- Where the centre wing of a twin-boom aircraft meets the left boom, a gap of 26.5 mm needs a smooth closure that also holds a connector.
- Datum: the wing's leading edge and chord line.
- The wing's end face: chord 360 mm, 54 mm thick, its middle line arched 7.2 mm above the chord line.
- The boom's flank is nearly upright and 117 mm from its opposite side; the fairing is fixed to it for good. The wing slides up in the field.
- Two sleeves pass through, 6 mm above the chord line: 42 mm across at 112 mm, 16 mm across at 255 mm.
- A keyed connector socket, 16 mm with a flat 7 mm from its axis and a flange of 19 by 0.8 mm, faces the wing at 182 mm, also 6 mm above the chord line, with its flat on top.
- The wing's tubes, which slide inside the sleeves, carry its bending; this part sees air load and the connector's push.
- Rain, sun, 120 km/h.
- Needed: 40 a year.

The shape changes from an aerofoil to a curved flank within 26 mm, and there are 40 a year. Moulding it would need a split tool, so I sinter it in PA12, then fill and paint it.

An elliptic fillet spreads the section toward the boom by 26.5 mm ahead and behind, and from 54 to 62 mm in thickness. The foot is cut to the boom's outline with 0.15 mm for glue. The piece is hollow with a 1.5 mm skin, and solid where the fillet runs thin against the boom.

A 2 mm wall closes the side toward the wing. Its holes are 42.2 and 16.2 mm, so the sleeves locate the fairing while the glue sets. The D-shaped hole stops the socket from turning, and the flange lies in a recess of its own depth, flush with the wall. At 413 mm the piece is long for a printer, so it is built at 48 degrees across the chamber.

CAD program (build123d, mm):

```python
"""Left inner fairing.

Offsets (x) run to the right from the aircraft's centreline, stations (-y) aft from its nose tip, heights (z) up.
The wing's leading edge is at station 838, its chord line at height 460 and its left end face at offset -497.
The result is then turned 48 degrees about the x axis, as it is printed."""

import math
from bisect import bisect
from collections import namedtuple
from functools import cache
from build123d import *

Hull = namedtuple("Hull", "rows nose tail")  # rows: station, centre, half width, bottom, widest line, top, fullness; domes: depth, fullness
Root = namedtuple("Root", "wall hull middle lead trail thick")  # the wing joint; the hull and its offset; the fillet's reach ahead of and behind the wing, and its depth at the hull
BOND = 0.15  # a glue line
DRAFT = 3
SKIN = 1.5
POD_Z = 430
POD = Hull(((0, 0, 124, 282, POD_Z, 556, 2.5), (200, 0, 125, 280, POD_Z, 557, 2.5), (420, 0, 128, 276, POD_Z, 561, 2.7), (660, 0, 132.5, 271, POD_Z, 566, 3.3),
            (750, 0, 132.5, 271, POD_Z, 568, 3.4), (950, 0, 124, 278, POD_Z, 565, 3.4), (1140, 0, 110, 290, POD_Z, 546, 3.4)), (420, 2.15), None)
WING_Z = 460
WING_EDGE = 838
ROOT_CHORD = 360
POD_JOINT = 192
BOOM_JOINT = 497
WING_ROOT = 664
THICKNESS, CAMBER = 0.15, 0.02  # of the chord
MAIN_TUBE, REAR_TUBE, CONDUIT, TUBE_Z = 950, 1093, 1020, 466  # stations and height
SOCKET_D = 42
REAR_SOCKET_D = 16
PLUG_D = 16
PLUG_FLAT = 7
SOCKET_RIM = (19, 0.8)
POD_TRAIL = ((110, 1166), (118, 1167), (130, 1170), (140, 1174), (150, 1179), (162, 1188), (177, 1198), (POD_JOINT, 1198))  # offset and station of the trailing edge beside the engine
ROOT_STEP, ROOT_ROOM = 1.2, 60  # the edge of a fillet on its hull, and the angle from which the fillet is solid
BOOM_X = 582
BOOM_Z = 437
BOOM_NOSE = 185
CONE_X, CONE_END = -11, 2350
BOOM = Hull(((BOOM_NOSE, 0, 58.5, 382, BOOM_Z, 535, 4), (1755, 0, 58.5, 382, BOOM_Z, 535, 4), (1820, 0, 53, 387, BOOM_Z, 534, 3.7), (1885, 0, 46, 395, BOOM_Z, 533, 3.3),
             (2018, -7, 34, 416, 456, 529, 2.8), (2100, -10, 28, 431, 468, 526, 2.6), (2170, CONE_X, 23, 443, 477, 524, 2.5), (CONE_END, CONE_X, 9, 477, 497, 516, 2.2)), (60, 2.0), (16, 2.0))
ROOTS = Root(POD_JOINT, POD, 0, 88, None, 66), Root(BOOM_JOINT, BOOM, BOOM_X, 26.5, 26.5, 62), Root(WING_ROOT, BOOM, BOOM_X, 36, 56, 62)
UP = (0, 0, 1)
AFT = (0, -1, 0)
RIGHT = (1, 0, 0)
LEFT = (-1, 0, 0)
CORNERWISE = Rot(48, 0, 0)  # long sintered pieces lie across the printer's chamber


def at(x, station, z):
    return Vector(x, -station, z)


def aim(point, z_dir, x_dir=None):
    return Plane(point, x_dir=x_dir, z_dir=z_dir).location


def upright(station, z, x=0):
    """The place of a frame across the aircraft: x to the right, y up, z aft."""
    return aim(at(x, station, z), AFT, RIGHT)


def keyed(x, station, z, way):
    """The place of a connector that faces one way, with its flat on top."""
    return aim(at(x, station, z), way, Vector(UP).cross(Vector(way)))


def laid(piece, lie):
    with BuildPart() as across_chamber:
        add(lie * piece)
    return across_chamber.part


def blend(rows, at):
    """The row at a place, on curves that pass through the given rows and never overshoot them."""
    rates = [[(v - u) / (b[0] - a[0]) for u, v in zip(a, b)] for a, b in zip(rows, rows[1:])]
    slopes = [rates[0], *([2 * p * q / (p + q) if p * q > 0 else 0 for p, q in zip(a, b)] for a, b in zip(rates, rates[1:])), rates[-1]]
    k = min(max(bisect([r[0] for r in rows], at) - 1, 0), len(rows) - 2)
    h = rows[k + 1][0] - rows[k][0]
    t = (at - rows[k][0]) / h
    return [(1 + 2 * t) * (1 - t) ** 2 * a + t * (1 - t) ** 2 * h * p + t * t * (3 - 2 * t) * b + t * t * (t - 1) * h * q for a, b, p, q in zip(rows[k], rows[k + 1], slopes[k], slopes[k + 1])]


@cache
def hull_row(hull, station):
    """Centre, half width, bottom, widest line, top and fullness at a station, with the domed ends."""
    _, x, half, low, mid, top, full = blend(hull.rows, station)
    for dome, depth in ((hull.nose, station - hull.rows[0][0]), (hull.tail, hull.rows[-1][0] - station)):
        if dome and depth < dome[0]:
            f = (1 - (1 - depth / dome[0]) ** dome[1]) ** (1 / dome[1])
            half, low, top = half * f, mid + (low - mid) * f, mid + (top - mid) * f
    return x, half, low, mid, top, full


def hull_point(hull, station, angle, side):
    """A point of the skin: the angle runs from the right rim (0) to the left one (180), above (side 1) or below (-1)."""
    x, half, low, mid, top, full = hull_row(hull, station)
    c, s = math.cos(math.radians(angle)), math.sin(math.radians(angle))
    r, high = (abs(c) ** full + abs(s) ** full) ** (-1 / full), top - mid if side > 0 else mid - low
    return Vector(x + (half - math.tan(math.radians(DRAFT)) * high * r * s) * r * c, -station, mid + side * high * r * s)


def hull_plane(hull, station, angle, side, inset=0.0):
    """The plane that touches the skin there, set in by a wall; it faces outward."""
    along = hull_point(hull, station + 0.001, angle, side) - hull_point(hull, station - 0.001, angle, side)
    across = hull_point(hull, station, angle + 0.01, side) - hull_point(hull, station, angle - 0.01, side)
    out = across.normalized().cross(along.normalized()).normalized() * side
    return Plane(hull_point(hull, station, angle, side) - out * inset, x_dir=along, z_dir=out)


def hull_arc(hull, station, side, inset, flat):
    """Points across half of the hull, a wall inside the skin; flat keeps them in one plane."""
    places = [hull_plane(hull, station, 180 * k / 20, side, inset).origin for k in range(21)]
    y, mid = sum(p.Y for p in places) / len(places), hull_row(hull, station)[3]
    return [Vector(p.X, y if flat else p.Y, mid if k in (0, 20) else p.Z) for k, p in enumerate(places)]


def curve(points):
    return Edge.make_spline(points, parameters=list(range(len(points))))


def lines(*points):
    return [Edge.make_line(a, b) for a, b in zip(points, points[1:])]


def hull_flank(hull, station, z):
    """How far the skin lies from the hull's middle at a height."""
    _, half, low, mid, top, full = hull_row(hull, station)
    rise = (z - mid) / ((top if z > mid else low) - mid)
    return (half - math.tan(math.radians(DRAFT)) * abs(z - mid)) * (1 - rise ** full) ** (1 / full)


def hull_outline(hull, station, inset, datum):
    """A section as a flat face, with its heights counted from a datum."""
    above, below = ([Vector(p.X, p.Z - datum) for p in hull_arc(hull, station, side, inset, True)] for side in (1, -1))
    return Face(Wire([curve(above[::-1]), curve([above[0], *below[1:-1], above[-1]])]))


def boom_bar(inset, length=500):
    """The boom's even section, at a depth under its skin, about station 0."""
    return Solid.extrude(upright(-length / 2, 0) * hull_outline(BOOM, CONDUIT, inset, 0), (0, -length, 0))


def block(x, stations, z):
    """A box between two offsets, two stations and two heights."""
    return Solid.make_box(abs(x[1] - x[0]), abs(stations[1] - stations[0]), abs(z[1] - z[0]), Plane((min(x), -max(stations), min(z))))


def foil_point(foil, u, side, inset=0.0):
    """A point of an aerofoil (chord, thickness, camber, trailing edge), at u squared of the chord: x aft, y up."""
    chord, thick, camber, edge = foil

    def place(u):
        x = u * u
        half = 5 * thick * (0.2969 * u - 0.126 * x - 0.3516 * x ** 2 + 0.2843 * x ** 3 - 0.1036 * x ** 4) + edge / 2 * x
        return Vector(chord * x, side * half + 4 * camber * x * (1 - x))

    way = (place(u + 1e-5) - place(u - 1e-5)).normalized()
    return place(u) + Vector(way.Y, -way.X) * side * inset


def foil_arcs(foil, inset=0.0, side=0, blunt=1.0):
    """Points along an aerofoil's upper (1) and lower (-1) face, a wall inside the skin, where they end that blunt."""
    last = 1.0
    if side:
        last = 1.035
    elif inset > 0:
        while (foil_point(foil, last, 1, inset) - foil_point(foil, last, -1, inset)).Y < blunt:
            last -= 0.002
    return {way: [foil_point(foil, last * (k / 20) ** 1.15, way, inset) for k in range(21)] for way in (1, -1)}


def setback(inset, sweep):
    """How far an inner leading edge moves aft, so that a wall keeps its thickness where that edge is swept."""
    return inset * (math.hypot(1, sweep) - 1)


def root_wire(root, angle, inset, sunk=False):
    """A section of a root fairing, so far round its fillet from the wing (0) to the hull (90); a sunk one lies flat inside the hull."""
    reach, flare, way = math.sin(math.radians(angle)), 1 - math.cos(math.radians(angle)), math.copysign(1, root.wall - root.middle)
    flank = lambda station, z: root.middle + way * (hull_flank(root.hull, station, z) + ROOT_STEP)
    width, depth = abs(root.wall - flank(WING_EDGE, WING_Z)), THICKNESS * ROOT_CHORD
    front = WING_EDGE - root.lead * flare + setback(inset, root.lead / width * math.tan(math.radians(angle)))
    rear = WING_EDGE + ROOT_CHORD + root.trail * flare if root.trail else blend(POD_TRAIL, root.wall + (POD_TRAIL[0][0] - root.wall) * reach)[1]
    offset_at = lambda station, z: flank(WING_EDGE, WING_Z) - way * (width / 2 + inset) if sunk else root.wall + (flank(station, z) - root.wall) * reach
    upper, lower = ([at(offset_at(front + p.X, WING_Z + p.Y), front + p.X, WING_Z + p.Y) for p in arc]
                    for arc in foil_arcs((rear - front, depth + (root.thick - depth) * flare, CAMBER * ROOT_CHORD, 0.8), inset).values())
    return Wire([curve(upper), *lines(upper[-1], lower[-1]), curve(lower[::-1])])


@cache
def root_body(root, angle=90, inset=0.0):
    """The wing's root, which runs round an elliptic fillet until it lies along the hull, and from there straight into it."""
    fillet_wires, foot = [root_wire(root, angle * k / 10, inset) for k in range(11)], root_wire(root, angle, inset, sunk=True)
    faces = [Face(fillet_wires[0]), *Shell.make_loft(fillet_wires).faces(), *Shell.make_loft([fillet_wires[-1], foot], ruled=True).faces(), Face(foot)]
    return Solid(Shell(faces)).fix()


def prism(plan, low, high):
    return Solid.extrude(Pos(0, 0, low) * plan.face(), (0, 0, high - low))


@cache
def flatted_plan(d, flat):
    with BuildSketch() as plan:
        Circle(d / 2)
        with Locations((0, flat + d / 2)):
            Rectangle(d, d, mode=Mode.SUBTRACT)
    return plan.sketch


def plug_hole():
    """The hole that clocks a connector."""
    return flatted_plan(PLUG_D + 0.15, PLUG_FLAT + 0.075)


def socket_seat(place):
    """The same through a printed wall, with a recess on whose floor the socket's flange stops."""
    with BuildPart() as seat:
        extrude(plug_hole(), -3)
        Cylinder(SOCKET_RIM[0] / 2 + 0.15, 2 * SOCKET_RIM[1])
    return place * seat.part


def fairing(root, hull, holes, strake=None):
    """A hollow root fairing: closed by a wall toward the wing, and cut to the hull that it is bonded to."""
    inside = block((root.middle, root.wall - math.copysign(2, root.wall - root.middle)), (0, 3000), (0, 600))
    with BuildPart() as piece:
        add(root_body(root))
        if strake:
            add(Pos(0, 0, 2.5) * root_body(root) & prism(strake, WING_Z, 600))
        add(root_body(root, ROOT_ROOM, SKIN) & inside, mode=Mode.SUBTRACT)
        add(hull, mode=Mode.SUBTRACT)
        for station, z, d in holes:
            with Locations(aim(at(root.wall, station, z), RIGHT)):
                Hole(d / 2, 3)
    return piece.part


def boom_fairing(root):
    holes = ((MAIN_TUBE, TUBE_Z, SOCKET_D + 0.2), (REAR_TUBE, TUBE_Z, REAR_SOCKET_D + 0.2))
    with BuildPart() as piece:
        add(fairing(root, Pos(BOOM_X, -CONDUIT, 0) * boom_bar(-BOND, 600), holes))
        add(socket_seat(keyed(root.wall, CONDUIT, TUBE_Z, RIGHT if root.wall > BOOM_X else LEFT)), mode=Mode.SUBTRACT)
    return laid(piece.part, CORNERWISE)


@cache
def make_right_inner_fairing():
    return boom_fairing(ROOTS[1])


piece = make_right_inner_fairing()
lie = CORNERWISE

with BuildPart() as left:
    add(lie * (lie.inverse() * piece).mirror(Plane.YZ))

result = left.part
```
